- Top cross-member of a robot's tower frame. It joins the two posts, and a shelf with the cap and the stop button hangs on its front.
- Datum: the centre line, and the posts' front faces.
- Posts: aluminium tube 25 mm wide and 75 deep, outer faces at ±242 mm, sawn square at the top. The rail joins them.
- Shelf and bulkhead sheet lie against the rail's front, flush with the posts, and are fixed by three 4 mm blind rivets at −120, 0 and 120 mm, 12.5 mm above the posts' tops.
- Height available above the posts: 27.7 mm, under the sloping top wall of the rear cover, measured 25 mm behind the posts' front faces.
- Load: a 150 N slap on the stop button, 128 mm in front of the rail.
- Dry, inside the covers; weight up here should stay low. 200 a year.

The slap both bends and twists this rail, because it lands 128 mm in front. A closed tube resists twisting far better than an angle, so I use 25 × 25 × 2 mm square tube in 6063-T6, which welds to the aluminium posts.

Sawn to 484 mm, it ends flush with the posts' outer faces. At 25 mm high it fits the 27.7 available with 2.7 to spare, and it is as wide as the posts.

With all 150 N at mid-span the moment is 150 × 459 / 4 = 17 N·m on 1,308 mm³, so 13 MPa. The twist about the tube's middle, 21 N·m shared by both ends, adds about 5 MPa of shear. Both are low enough to allow for metal softened by the weld.

Three 4.1 mm rivet holes go through the front wall only, at half its height. They are drilled in a jig after welding, since the frame moves as it cools.

The model, in CadQuery:

```python
"""Head rail, drawn on end: z runs along the tube from its end at -242 mm, x points to the rear and y up, both from the tube's middle."""

import cadquery as cq

TUBE, TUBE_WALL = 25, 2
RIVET_HOLE = 4.1
FRAME_X = 242
HEAD_RIVET_X = (-120, 0, 120)

member = (
    cq.Workplane("XY")
    .rect(TUBE, TUBE)
    .rect(TUBE - 2 * TUBE_WALL, TUBE - 2 * TUBE_WALL)
    .extrude(2 * FRAME_X)
)

# the holes that are drilled in a jig once the frame is welded
result = (
    member.copyWorkplane(cq.Workplane("YZ", origin=(-TUBE / 2, 0, 0)))
    .pushPoints([(0, FRAME_X + x) for x in HEAD_RIVET_X])
    .circle(RIVET_HOLE / 2)
    .cutBlind(TUBE_WALL + 1)
)
```
